This is the fixed core of a small brushless motor that lifts a racing quadcopter with 16 N and turns its propeller with up to 0.19 N m. Heights count from the mounting face, where three M3 screws enter by 3 mm, in the usual pattern of four threads, a quarter turn apart on a 16 mm circle: a bought stator with an 11 mm bore sits from 7 to 14 mm, its wiring reaching down to 5.4 mm, and two bearings of 4 x 9 x 4 mm occupy 3 to 7 and 11 to 15 mm, with the shaft's retaining screw below and its collar above them. The rotor turns around the stator and pulls up on the lower bearing, every gram at the arm's tip counts, and 1,200 are needed a year.

Bearings and stator must share one axis, so the base is turned from 7075-T6 bar, then milled around the foot and anodised.

A tube of 10.96 mm carries the stator, leaving 0.02 mm all round for adhesive, and a 12.4 mm shoulder sets its height at 7 mm. Inside, each bearing is pressed into an 8.99 mm seat from its own end, against a land of 8 mm bore. The upward pull passes from the lower bearing straight into that land. The tube wall over the upper bearing is only about 1 mm thick, and the bonded stator stiffens it.

The foot is 4 mm thick, so screws that enter by 3 mm end below the wiring. It is cut to a cross with four 6 mm wide lobes, one for each M3 thread, because metal between them would only add mass. Fillets of 2 mm join the lobes to the hub.

The part in CadQuery (millimetres):

```python
"""Motor base."""

from math import hypot
import cadquery as cq

M3 = 3
MOTOR_PCD = 16
STATOR_BORE = 11
STATOR_Z = 7
GLUE = 0.02
BASE_T, LOBE_W, BASE_HUB, SHOULDER_D = 4, 6, 13.5, 12.4
BEARING_D = 9
BEARING_W = 4
LOWER_Z, UPPER_Z, LAND_D, BEARING_SEAT = 3, 11, 8, BEARING_D - 0.01
TUBE_TOP = UPPER_Z + BEARING_W
LEAD_IN = 0.3


def turned(points):
    """A round piece from its half section (r, z)."""
    return cq.Workplane("XZ").polyline(points).close().revolve(360, (0, 0, 0), (0, 1, 0))


TUBE_D = STATOR_BORE - 2 * GLUE
BASE_OUTSIDE = [(SHOULDER_D / 2, BASE_T), (SHOULDER_D / 2, STATOR_Z), (TUBE_D / 2, STATOR_Z),
                (TUBE_D / 2, TUBE_TOP - LEAD_IN), (TUBE_D / 2 - LEAD_IN, TUBE_TOP)]
BASE_INSIDE = [(BEARING_SEAT / 2 + LEAD_IN, TUBE_TOP), (BEARING_SEAT / 2, TUBE_TOP - LEAD_IN), (BEARING_SEAT / 2, UPPER_Z), (LAND_D / 2, UPPER_Z),
               (LAND_D / 2, LOWER_Z + BEARING_W), (BEARING_SEAT / 2, LOWER_Z + BEARING_W), (BEARING_SEAT / 2, LEAD_IN), (BEARING_SEAT / 2 + LEAD_IN, 0)]

diagonal = cq.Workplane("XY").transformed(rotate=(0, 0, 45))
cross = (
    diagonal.circle(BASE_HUB / 2).extrude(BASE_T)
    .union(cq.Workplane("XY").slot2D(MOTOR_PCD + LOBE_W, LOBE_W, 45).extrude(BASE_T))
    .union(cq.Workplane("XY").slot2D(MOTOR_PCD + LOBE_W, LOBE_W, 135).extrude(BASE_T))
    .edges("|Z")
    .filter(lambda e: hypot(e.Center().x, e.Center().y) < BASE_HUB / 2 + 0.1)
    .fillet(2)
)
screw_holes = cq.Workplane("XY").polarArray(MOTOR_PCD / 2, 45, 360, 4).circle(M3 / 2).extrude(BASE_T)

base = (
    cross
    .union(turned([(0, BASE_T), *BASE_OUTSIDE, (0, TUBE_TOP)]))
    .cut(turned([(0, TUBE_TOP), *BASE_INSIDE, (0, 0)]))
    .cut(screw_holes)
)

result = base
```
